- The lid of an electronics module on a motor, holding its data socket.
- Datum: the module's underside and swivel axis; x runs toward the port.
- Floor plate: meets the lid at height 3.8, and at 5.9 beyond x 46. A tongue 23.6 wide, x -11.8 to 43.3, rises inside. Round it, under the lid's rim, a rubber seal lies in a groove and stands 0.3 proud until the lid presses it down. M2.5 screws come from below at (48.5, ±10.4) and (-11.2, ±11.2).
- Circuit board top at height 16.2, with a plug to 22.8 and wires above.
- Data socket: 15.8 deep, 16.2 wide, 13.5 high, centred at height 24.9, mouth at x 55.8. It is potted in.
- A sealed plug hood slides over a D-shaped collar 21.8 across, centred at height 23, and hooks behind catches at x 49, 25 mm across.
- With no plug in, a soft cap covers the collar. Its skirt is 25.4 across and reaches back to x 46.3, over the front of the floor plate.
- Height up to 52; coolant splash, about 100 °C; 20,000 a year.

The lid needs a deep room from below and a port from the side. A die casting in A380 does both, with a slide for the port, and screens the electronics.

Walls and roof are 2.5 thick, and the top is at 37, which leaves room for a loop of wire over the board. The room's rear corners are cut off to make solid metal for two blind threads. The front pair sits in a lug outside the room, so no screw hole opens into it.

The socket's pocket widens from 0.05 mm of play a side at the back to 0.45 at the mouth, which frees the slide and lets the potting resin in. A rib from the roof stops the socket. The collar ends at x 57.3, so the mouth lies 1.5 inside it. Each side of the collar has a cast rib; a milled notch 2.5 wide leaves the catch, with a ramp in front.

The model, in build123d:

```python
"""Module housing."""

import functools
import math
from build123d import *

DRAFT_IN = 3
DRILL_POINT = 140
THREADS = {2.5: (0.45, 2.05), 3: (0.5, 2.5), 4: (0.7, 3.3), 5: (0.8, 4.2), 8: (1.25, 6.8)}  # pitch, tap drill
BOX_BACK, BOX_FRONT, BOX_HALF, BOX_H, BOX_R = -14.5, 46, 14.5, 37, 2
BOX_WALL, BOX_CUT = 2.5, 9
BASE_T, STEP_T, LUG_END, LUG_TOP = 3.8, 5.9, 51.3, 11.5
LUG_SCREW, BACK_SCREW = (48.5, 10.4), (-11.2, 11.2)
PORT_Z, PORT_HALF, PORT_END = 23, 10.9, 57.3
CATCH_FROM, CATCH_TO, CATCH_RAMP, CATCH_HALF, CATCH_H, NOTCH_W = 49, 53, 2.6, 12.5, 3.4, 2.5
CAP_HALF = 12.7
JACK_FRONT, JACK_SIZE, JACK_R, JACK_RISE = 55.8, (15.8, 16.2, 13.5), 0.9, 1.9  # RJ45 to IEC 60603-7: depth, width, height
JACK_PLAY, JACK_STOP = (0.05, 0.45), (2.5, 10, 6)  # a side, at both ends of its pocket; the rib behind it


def lean(length, degrees):
    return length * math.tan(math.radians(degrees))


def mirrored(corners):
    """The corners given, then their mirror images in the x axis."""
    return [*corners, *[(x, -y, *rest) for x, y, *rest in corners[::-1]]]


def outline(corners):
    """A sketch through corners (x, y) or (x, y, radius)."""
    anticlockwise = sum(a[0] * b[1] - b[0] * a[1] for a, b in zip(corners, [*corners[1:], corners[0]])) > 0
    with BuildSketch() as sketch:
        Polygon(*[c[:2] for c in corners[::1 if anticlockwise else -1]], align=None)
        for x, y, *radius in corners:
            if radius and radius[0]:
                fillet(sketch.vertices().sort_by_distance((x, y, 0))[0], radius[0])
    return sketch.sketch


def oblong(x0, x1, y0, y1, radius=0):
    return outline([(x0, y0, radius), (x1, y0, radius), (x1, y1, radius), (x0, y1, radius)])


def centred(width, height, radius=0):
    return oblong(-width / 2, width / 2, -height / 2, height / 2, radius)


def level(z):
    return Plane.XY.offset(z)


def facing_down(points, z):
    return Locations(*[Plane((x, y, z), x_dir=(1, 0, 0), z_dir=(0, 0, -1)) for x, y in points])


def spun(corners):
    """A body of revolution about z, from corners (radius, z)."""
    with BuildPart() as body:
        revolve(Plane.XZ * outline(corners), Axis.Z)
    return body.part


def peg(d, height, draft, radius=0):
    """A drafted boss that stands on z = 0, or, with a negative height, a core pin that goes down from it."""
    return spun([(0, 0), (d / 2, 0), (d / 2 - lean(abs(height), draft), height, radius), (0, height)])


def drafted(sketch, height, draft, radius=0):
    """The sketch, extruded up or down from z = 0, narrowing by the draft, its far edges rounded."""
    with BuildPart() as body:
        extrude(sketch, abs(height), taper=draft)
        if radius:
            fillet(body.faces().sort_by(Axis.Z)[-1].edges(), radius)
        if height < 0:
            mirror(about=Plane.XY, mode=Mode.REPLACE)
    return body.part


def point_length(d):
    return d / 2 / math.tan(math.radians(DRILL_POINT / 2))


def drill_depth(size, thread, run_out=3):
    return thread + run_out * THREADS[size][0]


def tapped_hole(size, thread, run_out=3):
    core, depth = THREADS[size][1], drill_depth(size, thread, run_out)
    return spun([(0, 0), (size / 2, 0), (size / 2, -thread), (core / 2, -thread), (core / 2, -depth), (0, -depth - point_length(core))])


LUG_SCREWS, BACK_SCREWS = mirrored([LUG_SCREW]), mirrored([BACK_SCREW])
BACK_THREAD = 7.5


def box_section(inset=0, front=BOX_FRONT):
    return oblong(BOX_BACK + inset, front - inset, inset - BOX_HALF, BOX_HALF - inset, BOX_R)


def room_corners(grow=0):
    """The room inside the module. Its rear corners are cut off for the screws."""
    half, back, cut = BOX_HALF - BOX_WALL + grow, BOX_BACK + BOX_WALL - grow, BOX_CUT + grow * (2 - math.sqrt(2))
    return mirrored([(BOX_FRONT - BOX_WALL + grow, half, 2.5 + grow), (back + cut, half, 3 + grow), (back, half - cut, 3 + grow)])


def port_section(half):
    """The port's D: round below, square above."""
    with BuildSketch() as section:
        add(outline([(-half, 0), (half, 0), (half, half, half - 7.5), (-half, half, half - 7.5)]))
        Circle(half)
    return section.sketch


def port_plane(x):
    return Plane((x, 0, PORT_Z), x_dir=(0, 1, 0), z_dir=(1, 0, 0))


def module_room():
    ceiling = BOX_H - BOX_WALL
    with BuildPart() as room:
        loft([level(BASE_T) * outline(room_corners()), level(ceiling) * outline(room_corners(-lean(ceiling - BASE_T, 1.7)))], ruled=True)
        fillet(room.faces().sort_by(Axis.Z)[-1].edges(), 0.8)
    return room.part


JACK_BACK, JACK_Z, NOTCH_HALF = JACK_FRONT - JACK_SIZE[0], PORT_Z + JACK_RISE, PORT_HALF + 0.15


def jack_section(play=0):
    return Pos(0, JACK_RISE) * centred(JACK_SIZE[1] + 2 * play, JACK_SIZE[2] + 2 * play, JACK_R + play)


@functools.cache
def module_housing_casting():
    less = lean(BOX_H - BASE_T, 1)
    with BuildPart() as casting:
        loft([level(BASE_T) * box_section(), level(BOX_H) * box_section(less)], ruled=True)
        chamfer(casting.faces().sort_by(Axis.Z)[-1].edges(), 0.7)
        # the lug, scooped for the cap
        loft([Plane.YZ.offset(x) * oblong(inset - BOX_HALF, BOX_HALF - inset, STEP_T, LUG_TOP + 0.3 - inset, 0.6)
              for x, inset in ((BOX_FRONT - BOX_WALL, 0.15), (LUG_END, 0.4))], ruled=True)
        add(port_plane(LUG_END) * peg(2 * CAP_HALF + 1, BOX_FRONT - LUG_END, DRAFT_IN), mode=Mode.SUBTRACT)
        # port collar with a rib on each side, and the pocket and the stop for the socket
        start = BOX_FRONT - 1
        loft([port_plane(start) * port_section(PORT_HALF + 0.15), port_plane(PORT_END) * port_section(PORT_HALF - 0.15)], ruled=True)
        loft([port_plane(x) * centred(2 * half, height, 0.4)
              for x, half, height in ((start, CATCH_HALF + 0.15, CATCH_H + 0.3), (CATCH_TO - CATCH_RAMP, CATCH_HALF, CATCH_H),
                                      (CATCH_TO, PORT_HALF - 0.3, CATCH_H - 0.2))], ruled=True)
        loft([port_plane(x) * jack_section(play) for x, play in zip((BOX_FRONT - BOX_WALL - 1.5, PORT_END), JACK_PLAY)], ruled=True, mode=Mode.SUBTRACT)
        add(module_room(), mode=Mode.SUBTRACT)
        thick, wide, high = JACK_STOP
        ceiling = BOX_H - BOX_WALL
        face = JACK_BACK + lean(ceiling - JACK_Z - JACK_SIZE[2] / 2, DRAFT_IN)
        add(level(ceiling) * drafted(oblong(face - thick, face, -wide / 2, wide / 2, 0.8), -high, DRAFT_IN))
    return casting.part


@functools.cache
def make_module_housing():
    with BuildPart() as housing:
        add(module_housing_casting())
        with facing_down(BACK_SCREWS, BASE_T):
            add(tapped_hole(2.5, BACK_THREAD), mode=Mode.SUBTRACT)
        with facing_down(LUG_SCREWS, STEP_T):
            Hole(2.5 / 2, LUG_TOP - STEP_T + 0.5)
        # a notch in each rib leaves the catch
        with BuildSketch(port_plane(CATCH_FROM)), PolarLocations(NOTCH_HALF, 2):
            Rectangle(CATCH_H, 2 * CATCH_H, align=(Align.MIN, Align.CENTER))
        extrude(amount=-NOTCH_W, mode=Mode.SUBTRACT)
    return housing.part


result = make_module_housing()
```
